Three round recesses in a drone's camera gimbal hold the heads of screws or of a pin, two of them also fine leads, and need covering against dust and touch. One design should fit all three places, so 75,000 are needed a year.

- Each recess is 17.4 mm across at its floor and about 17.5 at its mouth, as cast and before it is painted. Two are 2.8 mm deep, in ends 19.7 mm across; one is 1.6 mm deep, in a disc 20.6 mm across.
- In the shallow recess and one deep one, screw heads, 3.2 mm across and 1.3 mm high, stand on the floor on a 14 mm circle, 120° apart. The other deep one has a pin's head, 6 mm across and 0.8 mm high, in its middle, and a 2 mm pin, 0.4 mm proud, 6.8 mm from it.
- The leads come in through a groove, about 2.8 mm wide, that cuts the rim halfway between two screw heads.
- The ends swing close to the hull, so the part must stand low, without sharp edges.
- It must centre itself by hand and add next to no weight.
- There is no load beyond handling.

With 0.3 mm free over the screw heads in the shallow recess, nothing thick can go inside. The cap is therefore a disc that lies on the rim: 19 mm across, so that it stays within the smallest end and still has about 0.7 mm of rim to be glued to. It is 1.1 mm thick, with its outer edge rounded by 0.7 mm.

Three pegs centre it, since a full spigot would hit the screw heads. They are 1.4 mm thick and 1 mm long, short enough for the 1.6 mm recess, and their outer sides touch a 17.2 mm circle. They stand 120° apart, so the cap can be turned until they pass between the heads. Midway between the heads a peg would press on the leads, so one peg goes about 25° to the side of their groove. The groove stays open under the cap, and a dab of soft sealant round the leads must keep the dust out.

The paint sets that circle. Where the pegs end, the shallow recess is 17.44 mm across as cast, and 0.03 mm of paint on its wall brings it down to 17.38 mm. Pegs that touch a 17.4 mm circle, as wide as the floor, would be 0.02 mm too tight to go in by hand; 0.1 mm further inward, they have 0.18 mm of play. The cap can then lie up to 0.3 mm off centre, and the smallest end leaves it 0.35 mm. On the narrow side, 0.4 mm of rim is still there for the glue.

PC-ABS is light and tough enough, and a simple two-plate mould makes the shape. The gate is on a peg, where its mark is hidden. The outer face has a shallow 1 mm dimple in the middle.

The model, in CadQuery:

```python
"""Pivot cap. Closes the recess at each end of the yoke and behind the roll motor; z = 0 lies on the rim, and three pegs centre it."""

import cadquery as cq

YOKE_END_R = 9.2
CAP_SEAT = 2 * YOKE_END_R - 1

cap = (
    cq.Workplane("XY")
    .circle(YOKE_END_R + 0.3)
    .extrude(1.1)
    .faces(">Z")
    .edges()
    .fillet(0.7)
    .faces(">Z")
    .workplane(origin=(0, 0, 1.1))
    .hole(2 * 0.5, 0.25)
)
pegs = (
    cq.Workplane("XY")
    .polarArray(CAP_SEAT / 2 - 0.8, 25, 360, 3)  # 0.1 inside the seat's edge, for the paint on its wall
    .circle(0.7)
    .extrude(-1)
)

result = cap.union(pegs)
```
